Background: the head of a stir-fry machine tilts on two trunnions. This cross member joins them and carries the drum's drive. 600 a year.

Datum: tilt axis, middle of the head; y up, z toward the drum's mouth.
- Side plates: inner faces at x ±197. Trunnion spigots, 25 mm, enter there on the axis. Insulation leaves 2.2 mm beside them.
- Drive plate behind: front face at z -36, x ±90, y -34 to 98, with M6 fixings at (±75, -24) and (±75, 84).
- On it, round (0, 54), screw heads stand forward within a 75 mm circle.
- Insulation in front: back face at z -30.
- Rear cover: z -100.
- Loads: 25 kg in all; 18 N m from the overhung drum through the drive plate; 18 N m of tilting torque.
- Five wires pass to the rear at (-181, 0). An earth terminal and an M4 heat cut-out also need places on the rear.
- Below 110 °C.

What limits this part is depth: only 6 mm between drive plate and insulation, and 2.2 mm at the sides. A folded 2 mm sheet of 304 fits both, and welds to stainless neighbours without paint.

The web spans the full 394 mm and leaves 4 mm of air to the insulation. Side lugs turn forward 71 mm round the trunnions' 25.1 mm holes, giving long edges to weld to the side plates. Top and bottom lips turn back 30 mm and stiffen the web against the drum's pull. They clear the drive plate by 7 and 6 mm.

The drum's 18 N m reaches the web through studs 108 mm apart in height, so each pair sees about 170 N. Their 6 mm holes take clinched studs, which lets the drive come off to the rear. A 78 mm eye clears the screw heads by 1.5 mm. Smaller holes take the wires' grommet (16), the earth stud (4) and the cut-out's clinched nut (5.4).

CAD program (build123d, mm):

```python
"""Cradle. Carries the drum's bearing housing between the two trunnions."""

import math
from build123d import *

SHEET = 1
HEAVY = 2
CLINCH_HOLE = 5.4
GROMMET_HOLE = 16
BUSH_BORE = 25
CHEEK_X = 198
WEB_Z, WEB_LOW, WEB_HIGH, WEB_SIDE, WEB_LIP, WEB_LIP_X, LUG_Z = -36, -40, 105, 70, 30, 150, 35
WEB_EYE, WEB_GROMMET_X, HEAD_EARTH_AT, CUT_OUT_AT = 78, -181, (-120, 72), (-110, -20)
DRUM_Y = 54
PLATE_STUDS = [(x, y) for x in (-75, 75) for y in (-24, 84)]
UP = (0, 0, 1)
REAR = (0, 1, 0)
RIGHT = (1, 0, 0)
SIDES = (-1, 1)


def at(point, way=UP, x=None):
    """A place whose z axis points along way."""
    return Location(Plane(origin=point, z_dir=way, x_dir=x or (REAR if way[0] else RIGHT)))


def pierce(d, *places):
    """Round holes through the sheet at each place."""
    with Locations(*places):
        Hole(d / 2, 3)


def flange(start, end, way):
    return [start, end, Vector(end) + Vector(way), Vector(start) + Vector(way)]


def folded(t, *flats):
    """Sheet of thickness t behind its show faces, bent at an inside radius of t.

    The first face runs anticlockwise as seen from outside, and each further one is bent from an earlier one
    along its first side. Other sides that meet stay open as weld seams; a bend that ends in the blank has a relief.
    """
    flats = [[Vector(point) for point in flat] for flat in flats]
    whole = [Face(Wire.make_polygon(flat)) for flat in flats]
    faces, normals, folds = list(whole), [whole[0].normal_at()], []

    def trim(k, start, end, inward, depth):
        faces[k] = faces[k].cut(Face(Wire.make_polygon([start, end, end + inward * depth, start + inward * depth]))).face()

    def into(k, start, end):
        way = (end - start).cross(whole[k].normal_at()).normalized()
        return way if whole[k].is_inside((start + end) / 2 + way * 0.1) else -way

    for child, (start, end, *_) in enumerate(flats[1:], 1):
        parent = next(k for k in range(child) if whole[k].is_inside(start) and whole[k].is_inside(end))
        along, back, ahead = (end - start).normalized(), into(parent, start, end), into(child, start, end)
        angle = math.atan2(-ahead.dot(normals[parent]), -ahead.dot(back))
        normals.append(normals[parent] * math.cos(angle) - back * math.sin(angle))
        setback = (2 * t if angle > 0 else t) * math.tan(abs(angle) / 2)
        for k, inward in ((parent, back), (child, ahead)):
            ends = ((start, -along), (end, along))
            goes_on = [whole[k].is_inside(point + outward * 4 * t + inward * 0.01) for point, outward in ends]
            trim(k, *[point + outward * (0 if on else 4 * t) for (point, outward), on in zip(ends, goes_on)], inward, setback)
            for (point, outward), on in zip(ends, goes_on):
                if on:
                    trim(k, point, point + outward * max(t, 1), inward, setback + t / 2)
        folds.append((parent, child, start, end, back * setback, ahead * setback, angle))

    bent = [{parent, child} for parent, child, *_ in folds]
    for k, flat in enumerate(flats):
        for start, end in zip(flat, flat[1:] + flat[:1]):
            middle, run = (start + end) / 2, (end - start).normalized() * 2 * t
            for other in range(len(flats)):
                if other != k and {k, other} not in bent and whole[other].is_inside(middle):
                    outside_corner = (whole[other].center() - middle).dot(normals[k]) < -0.01
                    gap = t * math.tan(math.radians(normals[k].get_angle(normals[other])) / 2) if outside_corner else 0
                    trim(k, start - run, end + run, into(k, start, end), gap + 0.05)

    solids = [Solid.extrude(face, normal * -t) for face, normal in zip(faces, normals)]
    for parent, child, start, end, back, ahead, angle in folds:
        along, low, high = (end - start).normalized(), 0, (end - start).length
        for k, offset in ((parent, back), (child, ahead)):
            line = [Vector(v) - start - offset for v in faces[k].vertices()]
            reach = [point.dot(along) for point in line if point.cross(along).length < 0.001]
            low, high = max(low, min(reach)), min(high, max(reach))
        root = start + back + along * low
        edge = Face(Wire.make_polygon(flange(root, root + along * (high - low), normals[parent] * -t)))
        centre = root + normals[parent] * (-2 * t if angle > 0 else t)
        solids.append(Solid.revolve(edge, abs(math.degrees(angle)), Axis(centre, normals[parent].cross(normals[child]))))
    return solids[0].fuse(*solids[1:], tol=0.0001).clean()


x = CHEEK_X - SHEET
right = [(x, WEB_LOW), (x, WEB_SIDE), (WEB_LIP_X, WEB_HIGH)]
web = [(u, v, WEB_Z) for u, v in right + [(-u, v) for u, v in right[::-1]]]
lugs = [[(s * x, WEB_LOW, WEB_Z), (s * x, WEB_SIDE, WEB_Z), (s * x, WEB_SIDE, -10), (s * x, 25, LUG_Z), (s * x, WEB_LOW, LUG_Z)] for s in SIDES]
lips = [flange((-WEB_LIP_X, y, WEB_Z), (WEB_LIP_X, y, WEB_Z), (0, 0, -WEB_LIP)) for y in (WEB_LOW, WEB_HIGH)]
with BuildPart() as cradle:
    add(folded(HEAVY, web[::-1], *lugs, *lips))
    pierce(BUSH_BORE + 0.1, *[at((s * x, 0, 0), RIGHT) for s in SIDES])
    pierce(WEB_EYE, (0, DRUM_Y, WEB_Z))
    pierce(6, *[(u, v, WEB_Z) for u, v in PLATE_STUDS])
    pierce(GROMMET_HOLE, (WEB_GROMMET_X, 0, WEB_Z))
    pierce(4, (*HEAD_EARTH_AT, WEB_Z))
    pierce(CLINCH_HOLE, (*CUT_OUT_AT, WEB_Z))

result = cradle.part
```
